The side of an auditorium chair is padded with foam, and this piece is the visible covering of the face next to the sitter.

Positions are in mm, x forward from the foot's middle, z up from the floor.
- Side outline: rear (−91, 28), (−91, 220), (−189, 545), (−208, 700), blended R550 and R200; front R3100 about (3181, −240); top R780 about (115, −128); bottom z 28.
- The front and rear edges are rounded, and separate coverings come round them. The joint should lie on the rounding, 3 mm in from the outline.
- At the top it meets a covering that runs under the arm.
- Two 28 mm steel sockets stand out at (−112, 440) and (−141, 566).
- A pivot casting stands out around (66, 324): 94 behind and below, with that lower corner rounded to R94, 27 ahead, 28 above.
- Clothes rub on it daily.

4,000 a year are needed, half for the chairs' right sides and half for their left sides, which are mirror images.

The face is flat, so one flat piece of upholstery cloth, 1 mm thick, covers it without darts. It is die-cut, which repeats the outline and the openings in one stroke. One die serves both sides of the chair: half of the pieces are cut with the cloth face up and half with it face down.

Along the front and rear it stops 3 mm inside the side's outline. There it is sewn to the cloth that comes round the edge, so the seam lies on the rounding and not on the flat where clothes rub. At the top it runs right up to the arm's curve, where it is sewn to the cloth under the arm.

The openings follow what comes through them. The casting's has 1 mm of clearance, and the two round ones are 29 mm across for the 28 mm sockets. That is enough to slip the cloth over the metal, yet shows almost no foam round it. Seam allowances are added when the cutting die is laid out.

The model, in FreeCAD:

```python
"""Inner panel, drawn flat: x is forward from the foot's middle, y is the height above the floor, and z is the cloth's thickness."""

from math import cos, radians, sin, tan

import FreeCAD as App
import Part
from FreeCAD import Vector

PITCH = 560
SIDE_BOTTOM = 28
REAR_EDGE = [(-91, 0), (-91, 220, 550), (-189, 545, 200), (-208, 700)]
FRONT_CENTRE, FRONT_R = (3181, -240), 3100
ARCH_CENTRE, ARCH_R = (115, -128), 780
CLOTH = 1  # covers are drawn as they lie, without their seam allowances
SIDE_SEAM = 3  # from the edge to the seam of a panel
ANCHOR_T = 10
RAKE = 13
REAR_POST = (-13, -RAKE, 587)  # x at the foot, lean, length
STUD_AT, STUD_PITCH = 441, 130  # back sockets along the rear post
SOCKET_D = 28
PIVOT = (66, 324)
BLOCK_R = 94
BLOCK_TOP = 28
BLOCK_FRONT = 25


def on_post(post, along):
    """x and z of a point on a post's centre line."""
    x, lean, _ = post
    return x + along * sin(radians(lean)), ANCHOR_T + along * cos(radians(lean))


SOCKETS = [on_post(REAR_POST, STUD_AT + k * STUD_PITCH) for k in (0, 1)]


def rounded(corners):
    """A polygon whose corners are (x, y) or (x, y, radius)."""
    points = [Vector(c[0], c[1], 0) for c in corners]
    pieces = []
    for i, (x, y, *radius) in enumerate(corners):
        corner = points[i]
        if radius:
            r = radius[0]
            back = (points[i - 1] - corner).normalize()
            ahead = (points[(i + 1) % len(points)] - corner).normalize()
            half = back.getAngle(ahead) / 2
            inward = (back + ahead).normalize()
            pieces.append((
                corner + back * (r / tan(half)),
                corner + inward * (r / sin(half) - r),
                corner + ahead * (r / tan(half)),
            ))
        else:
            pieces.append((corner,))

    edges = []
    for before, piece in zip(pieces[-1:] + pieces[:-1], pieces):
        edges.append(Part.LineSegment(before[-1], piece[0]).toShape())
        if len(piece) == 3:
            edges.append(Part.Arc(*piece).toShape())
    return Part.Wire(edges)


def fan(inset):
    """The side between its rear and front edges, running on above and below."""
    front = Part.makeCylinder(FRONT_R + inset, CLOTH, Vector(*FRONT_CENTRE, 0))
    side = Part.Face(rounded(REAR_EDGE + [(300, 700), (300, 0)]))
    return side.makeOffset2D(-inset, join=2).extrude(Vector(0, 0, CLOTH)).cut(front)


def elevation(inset, below_arch):
    arch = Part.makeCylinder(ARCH_R - below_arch, CLOTH, Vector(*ARCH_CENTRE, 0))
    bottom = Part.makeBox(PITCH, PITCH, CLOTH, Vector(-PITCH / 2, SIDE_BOTTOM - PITCH, 0))
    return fan(inset).common(arch).cut(bottom)


def block_outline(margin=0):
    r, front, top = BLOCK_R + margin, BLOCK_FRONT + margin, BLOCK_TOP + margin
    return rounded([(-r, top, 6 + margin), (-r, -r, r), (front - 14, -r, 14 + margin), (front, -66, 14 + margin),
                    (front, 0, 30), (front + 2, top, 3 + margin)])


margin = 1

block = Part.Face(block_outline(margin)).extrude(Vector(0, 0, CLOTH))
block.translate(Vector(*PIVOT, 0))
sockets = [Part.makeCylinder((SOCKET_D + 1) / 2, CLOTH, Vector(x, y, 0)) for x, y in SOCKETS]

result = elevation(SIDE_SEAM, 0).cut(block)
for socket in sockets:
    result = result.cut(socket)

Part.show(result)
```
